This piece closes the greased gear case at a welding robot's elbow and carries the reducer that turns the forearm. Datums are the forearm's axis and the joint face. The housing has a 110 mm bore with an O-ring round it, and a flange reaching 112 mm left, 116 right, 93 up and 67 down. Its M6 threads (left, up) are at (44, 80), (102, 37), (102, -32), (78, -56), (42, -57), (-38, -55), (-106, 10), (-107, 44) and (-34, 78), with an 8 mm dowel at (88, 0) and a grease port at (-56, 52). The reducer has a 90 mm body and a 115 mm flange with twelve M4 screws on 102 mm, seated 13 mm ahead of the joint. A 114 mm hub turns in front of it, and the forearm turns 46 mm ahead. At the axis' zero the forearm's zero groove stands at 45 degrees, up to the left, and the lid needs one to match. The top must take an M6 cable post. Bending peaks at 410 N m; 400 a year.

The lid is a bearing carrier as much as a cover, so it is a solid block of 6061-T6, 44 mm thick. That leaves 2 mm to the turning forearm. At 400 a year it is milled from plate in three set-ups.

A 4 mm spigot of 109.96 mm centres it in the housing. The 90 mm reducer bore is on the same axis, which keeps the gears in mesh. The dowel sits in a radial slot, so it sets only the angle. In front, a 118 mm room clears the hub by 2 mm all round.

Taken about the lid's lower edge, 410 N m pulls the highest screw with about 0.8 kN, little for an M6. The screw heads are sunk 16 mm, leaving 28 mm under them. The reducer's M4 threads are blind, so no grease creeps out along them.

The grease port runs through to an M8 plug in front. The top has the M6 thread for the post and two more for equipment, and a zero groove marks the face.

CAD program (build123d, mm):

```python
"""Gear case lid. x points forward, y left and z up; the joint face lies at x = 134, and the forearm's axis at y = 0, z = 100."""

import math
from typing import NamedTuple
from build123d import *

ELBOW_RISE = 100
PITCH = {3: 0.5, 4: 0.7, 5: 0.8, 6: 1, 8: 1.25, 10: 1.5, 12: 1.75, 16: 2}
CLEAR = {3: 3.4, 4: 4.5, 5: 5.5, 6: 6.6, 8: 9, 10: 11, 12: 13.5, 16: 18}
SINK = {3: 6.5, 4: 8, 5: 10, 6: 11, 8: 15, 10: 18, 12: 20, 16: 30}
SLIP, PILOT = 0.04, 0.02  # play in diameter: of the turned spigot in its H7 seat, and of the dowel across its slot
PRESS = 0.02
SLOT_RUN = 2  # a dowel's slot is so much longer than wide


class Holes(NamedTuple):
    """Holes along an axis, from the level of their mouth to that of their end. Spots are (y, z), (x, z) or (x, y)."""
    axis: str
    spots: list
    mouth: float
    end: float
    d: float
    tap: bool = False
    sink: tuple = ()  # counterbore: diameter, level of its floor
    lead: float = 0  # lead-in chamfer

    @property
    def way(self):
        return 1 if self.end > self.mouth else -1

    @property
    def drilled(self):
        return self.end + self.way * 3 * PITCH[self.d] if self.tap else self.end


def tap_drill(m):
    return round(m - PITCH[m] + 0.01, 1)


def tapped(axis, spots, m, mouth, end):
    return Holes(axis, spots, mouth, end, m, tap=True)


def cleared(axis, spots, m, mouth, end, floor=None):
    return Holes(axis, spots, mouth, end, CLEAR[m], sink=() if floor is None else (SINK[m], floor))


def seat(axis, spot, d, mouth, end, lead=0.8):
    return Holes(axis, [spot], mouth, end, d, lead=lead)


class Dowel(NamedTuple):
    """Pins that clock a joint: pressed into the piece behind its face, sliding in the one that way points to."""
    axis: str
    spots: list
    level: float
    way: int
    d: int
    length: int
    kind = "Dowel"

    @property
    def name(self):
        return f"{self.kind} {self.d}x{self.length}"

    @property
    def tight(self):
        return Holes(self.axis, self.spots, self.level, self.level - self.way * (self.length / 2 + 1), self.d - PRESS)

    @property
    def sliding(self):
        return Holes(self.axis, self.spots, self.level, self.level + self.way * self.length / 2, self.d)


class Slot(NamedTuple):
    """The seat of a dowel beside a pilot. It points at the pilot's axis, so that the pilot alone centres the joint and the dowel only clocks it."""
    pin: Dowel
    centre: tuple = (0, 0)

    @property
    def width(self):
        return self.pin.d + PILOT

    @property
    def angle(self):
        return angle_of(self.pin.spots[0], self.centre)


class Mark(NamedTuple):
    """A zero mark: a radial V groove in a face. At an axis' zero one knife-edge gauge drops into the marks of both its links."""
    axis: str
    centre: tuple
    angle: float
    radii: tuple
    level: float
    floor: float


def polar(r, angle, centre=(0, 0)):
    return centre[0] + r * math.cos(math.radians(angle)), centre[1] + r * math.sin(math.radians(angle))


def angle_of(spot, centre=(0, 0)):
    return math.degrees(math.atan2(spot[1] - centre[1], spot[0] - centre[0]))


def circle_of(pcd, angles, centre=(0, 0), first=0):
    """Spots on a bolt circle: at the angles given, or so many evenly spaced."""
    angles = [360 * k / angles for k in range(angles)] if isinstance(angles, int) else angles
    return [polar(pcd / 2, first + a, centre) for a in angles]


J4_AXIS = (0, ELBOW_RISE)
J4_FLANGE_D = 115
J4_BODY_D = 90
J4_SEAT_X = 147
J4_CASE_PCD = 102
OCTAGON = [(48, 33), (86, 35), (112, 62), (112, 142), (48, 193), (-40, 191), (-116, 150), (-116, 105), (-40, 35)]
OCTAGON_R = 6
LID_X = 134
LID_FRONT = 178
LID_SPIGOT = 4
GEAR_CASE_D = 110
LID_SPOTS, LID_SEAT = [(44, 180), (102, 137), (102, 68), (78, 44), (42, 43), (-38, 45), (-106, 110), (-107, 144), (-34, 178)], 162
LID_PLUG, LID_DOWEL, POST_AT = (-56, 152), Dowel("X", [(88, 100)], LID_X, 1, 8, 20), (143, 8)
LID_SLOT = Slot(LID_DOWEL, J4_AXIS)
LID_TOP_SPOTS = [(160, 20), (160, -20)]
LID_MARK = Mark("X", J4_AXIS, 45, (55, 68), LID_FRONT, LID_FRONT - 1)
J4_CASE_SPOTS = circle_of(J4_CASE_PCD, 12, J4_AXIS)
LID_HOLES = {
    "hub room": seat("X", J4_AXIS, J4_FLANGE_D + 3, LID_FRONT, J4_SEAT_X),
    "reducer seat": seat("X", J4_AXIS, J4_BODY_D, J4_SEAT_X, LID_X - LID_SPIGOT),
    "reducer": tapped("X", J4_CASE_SPOTS, 4, J4_SEAT_X, J4_SEAT_X - 8.5),
    "screws": cleared("X", LID_SPOTS, 6, LID_FRONT, LID_X, LID_SEAT),
    "plug": tapped("X", [LID_PLUG], 8, LID_FRONT, LID_FRONT - 23)._replace(sink=(SINK[8], LID_FRONT - 9)),
    "grease way": Holes("X", [LID_PLUG], LID_FRONT, LID_X, 6.8),
    "post": tapped("Z", [POST_AT], 6, 194, 181)._replace(sink=(14, 191)),
    "top": tapped("Z", LID_TOP_SPOTS, 6, 193, 181),
}


def point(axis, spot, level):
    return Vector({"X": (level, *spot), "Y": (spot[0], level, spot[1]), "Z": (*spot, level)}[axis])


def plane(axis, level=0):
    return {"X": Plane.YZ.offset(level), "Y": Plane.XZ.offset(-level), "Z": Plane.XY.offset(level)}[axis]


def mount(axis, spot, level, way=1, turn=0):
    """A frame at the spot with its z along the axis (way 1) or against it, and its x turned as the bolt circles count."""
    across = point(axis, polar(1, turn), 0)
    return Location(Plane(point(axis, spot, level), x_dir=across, z_dir=point(axis, (0, 0), way)))


def outline(corners):
    """A face through corners (u, v), or (u, v, radius) where they are rounded."""
    with BuildSketch() as shape:
        Polygon(*[c[:2] for c in corners], align=None)
        for r in sorted({c[2] for c in corners if len(c) > 2 and c[2]}):
            fillet([v for v in shape.vertices() if any(c[2:] == (r,) and math.dist(c[:2], (v.X, v.Y)) < 1e-5 for c in corners)], r)
    face = shape.face()
    return face if face.normal_at().Z > 0 else -face


def rounded(corners, r):
    return [(*c, r) for c in corners]


def prism(axis, shape, start, end, taper=0, mode=Mode.ADD):
    """Extrudes corners or a face along an axis; with a taper it narrows from start to end."""
    face = plane(axis, start) * (outline(shape) if isinstance(shape, list) else shape)
    way = point(axis, (0, 0), 1 if end > start else -1)
    extrude(face if face.normal_at().dot(way) > 0 else -face, amount=abs(end - start), taper=taper, mode=mode)


def turned(axis, profile, spot=(0, 0), mode=Mode.ADD):
    """Revolves a half section, given as (radius, level) or (radius, level, corner radius), about an axis through the spot."""
    frame = Plane(point(axis, spot, 0), x_dir=point(axis, (1, 0), 0), z_dir=point(axis, (1, 0), 0).cross(point(axis, (0, 0), 1)))
    revolve(frame * outline(profile), Axis(frame.origin, frame.y_dir), mode=mode)


def hole_section(h):
    """Half a hole, as (radius, depth): counterbore or lead-in, the hole, and the tap drill's run-out."""
    r, deep = h.d / 2, abs(h.end - h.mouth)
    mouth = [(h.sink[0] / 2, 0), (h.sink[0] / 2, abs(h.sink[1] - h.mouth)), (r, abs(h.sink[1] - h.mouth))] if h.sink else [(r + h.lead, 0), (r, h.lead)] if h.lead else [(r, 0)]
    run_out = [(tap_drill(h.d) / 2, deep), (tap_drill(h.d) / 2, abs(h.drilled - h.mouth))] if h.tap else []
    return [(0, 0), *mouth, (r, deep), *run_out, (0, abs(h.drilled - h.mouth))]


def cut_holes(*groups):
    for h in groups:
        cutter = Solid.revolve(Plane.XZ * Face(Wire.make_polygon(hole_section(h))), 360, Axis.Z)
        add([mount(h.axis, s, h.mouth, h.way) * cutter for s in h.spots], mode=Mode.SUBTRACT)


def cut_slots(*slots):
    for s in slots:
        h = s.pin.sliding
        with BuildSketch(mount(h.axis, h.spots[0], h.mouth, h.way, s.angle)) as mouth:
            SlotCenterToCenter(SLOT_RUN, s.width)
        extrude(mouth.sketch, amount=abs(h.end - h.mouth), mode=Mode.SUBTRACT)


def cut_marks(*marks):
    for m in marks:
        way, high = math.copysign(1, m.level - m.floor), abs(m.level - m.floor) + 0.5
        with BuildPart(mode=Mode.PRIVATE) as groove:
            prism("X", [(0, 0), (high, high), (-high, high)], *m.radii)
            for r, turn in zip(m.radii, (1, -1)):
                revolve(plane("X", r) * outline([(0, 0), (high, high), (0, high)]), Axis((r, 0, 0), (0, 0, turn)), 180)
        add(mount(m.axis, m.centre, m.floor, way, m.angle) * groove.part, mode=Mode.SUBTRACT)


LID_BEVEL = 2

with BuildPart() as lid:
    prism("X", rounded(OCTAGON, OCTAGON_R), LID_X, LID_FRONT)
    chamfer(lid.faces().sort_by(Axis.X)[-1].edges(), LID_BEVEL)
    turned("X", [(0, LID_X), (GEAR_CASE_D / 2 - SLIP / 2, LID_X), (GEAR_CASE_D / 2 - SLIP / 2, LID_X - LID_SPIGOT), (0, LID_X - LID_SPIGOT)], J4_AXIS)
    cut_holes(*LID_HOLES.values())
    cut_slots(LID_SLOT)
    cut_marks(LID_MARK)

result = lid.part
```
